Four legs in two upright planes carry a camera drone. Coordinates are x from its centre plane and z from the ground, for a right leg. The head bolts to a hanger with M3 at (61.5, 363) and (93.5, 363), under a plate at z = 383. A 12 mm rail passes freely through at (77.5, 369).

A battery tray slopes outward and down at 45°, with its middle at (133, 331). Its bracket takes M3 at (124.5, 332.4) and (134.4, 322.5). Rungs to the next leg need M4 at (170, 272), (200.5, 184) and (202, 90.5). The skid's grommet needs an 11 mm hole in a 3 mm panel at (178, 8).

A swinging gimbal needs 175 mm clear round (0, 145). A landing on the skid's tip puts 117 N upward on the foot. No carbon composite. Yearly: 180, plus 60 with a switch hole.

The grommet wants a 3 mm panel and every other joint is a bolt hole, so the leg is routed from 3 mm phenolic laminate.

The head is 44 mm wide, with a 14 mm hole that leaves the rail free. A straight 45° shoulder then carries the tray. Below it the leg bows outward in a 26 mm band with a 311 mm outer radius. Its inner edge stays 191 mm from the gimbal's axis, and the rungs' holes lie on the band's middle line, where bending stresses them least.

The worst section is at the outer head bolt, 84.5 mm inboard of the skid. With the hole taken out, 117 × 84.5 / 260 = 38 MPa, against about 130 for the laminate. A 60 mm radius blends shoulder and bow on each edge. The foot is cut flat at ground level. Sideways the sheet is thin, and there it relies on the rungs.

The model, in CadQuery:

```python
"""Leg. The right one, laid flat: a head round the rail, a straight shoulder, the bow and a foot round the skid.
Height above the ground runs along y here, and the sheet's thickness along z."""

import math
import cadquery as cq

PLATE, THICK = 2, 3  # the two sheets
M3_FREE, M4_FREE = 3.4, 4.5  # clearance holes, ISO 273 medium
ARM_Z = 420
CLAMP_H = 13
HUB_LOW = ARM_Z - CLAMP_H - PLATE
GEAR_POST = 20
GEAR_Z = HUB_LOW - GEAR_POST - PLATE
RAIL_D = 12
RAIL_X = 77.5
RAIL_DROP = 14
RAIL_Z = GEAR_Z - RAIL_DROP
HANGER_W = 44
HANGER_HOLES = 32
HANGER_BOLT_DROP = 6
LEG_BAND = 26
BOW_CENTRE = (-93, 132)
BOW_R = 311
RUNG_ANGLES = (-8, 10, 28)
SLANT, SLANT_AT = 45, (133, 331)  # the legs' straight shoulder, and the middle of the tray on it
SKID_X = 178
SKID_Z = 8
GROMMET_HOLE = 11
BAR = 10
BRACKET_LEG_HOLES = 14
SIDES = (-1, 1)


def polar(r, angle):
    return r * math.cos(math.radians(angle)), r * math.sin(math.radians(angle))


def on_slant(along, off):
    """A point of the right leg's shoulder: so far down the slope from the tray's middle, and so far above it."""
    (ax, az), (ox, oz) = polar(along, -SLANT), polar(off, 90 - SLANT)
    return SLANT_AT[0] + ax + ox, SLANT_AT[1] + az + oz


def on_leg(angle):
    """A point on the middle line of the right leg's bow."""
    x, z = polar(BOW_R - LEG_BAND / 2, angle)
    return BOW_CENTRE[0] + x, BOW_CENTRE[1] + z


RUNGS = [on_leg(a) for a in RUNG_ANGLES]
LEG_BOLTS = [(RAIL_X + s * HANGER_HOLES / 2, RAIL_Z - HANGER_BOLT_DROP) for s in SIDES]
BRACKET_BOLTS = [on_slant(s * BRACKET_LEG_HOLES / 2, -BAR / 2) for s in SIDES]

cx, cz = BOW_CENTRE


def on_bow(r, z):
    return cx + math.sqrt(r**2 - (z - cz) ** 2), z


def knee(r, off):
    (x, z), (ux, uz) = on_slant(0, off), polar(1, -SLANT)
    b = (x - cx) * ux + (z - cz) * uz
    return on_slant(math.sqrt(b**2 + r**2 - (x - cx) ** 2 - (z - cz) ** 2) - b, off)


inner, head_in, head_out = BOW_R - LEG_BAND, RAIL_X - HANGER_W / 2, RAIL_X + HANGER_W / 2
outer_knee, inner_knee = knee(BOW_R, 0), knee(inner, -LEG_BAND)
neck = on_slant((head_out - SLANT_AT[0]) / math.cos(math.radians(SLANT)), 0)
throat = on_slant(-58, -LEG_BAND)

leg = (
    cq.Workplane("XY")
    .moveTo(*inner_knee)
    .lineTo(*throat)
    .lineTo(head_in, throat[1])
    .lineTo(head_in, GEAR_Z)
    .lineTo(head_out, GEAR_Z)
    .lineTo(*neck)
    .lineTo(*outer_knee)
    .threePointArc(on_bow(BOW_R, cz), on_bow(BOW_R, 0))
    .lineTo(*on_bow(inner, 0))
    .threePointArc(on_bow(inner, cz), inner_knee)
    .close()
    .extrude(THICK)
)
leg = leg.edges("|Z").filter(lambda e: not 1 < e.Center().y < SLANT_AT[1]).fillet(4)
leg = leg.edges("|Z").filter(lambda e: cz < e.Center().y < SLANT_AT[1]).fillet(60)

# Round holes
for points, d in (
    ([(RAIL_X, RAIL_Z)], RAIL_D + 2),
    ([(SKID_X, SKID_Z)], GROMMET_HOLE),
    (LEG_BOLTS + BRACKET_BOLTS, M3_FREE),
    (RUNGS, M4_FREE),
):
    leg = leg.cut(cq.Workplane("XY").pushPoints(points).circle(d / 2).extrude(THICK))

result = leg
```
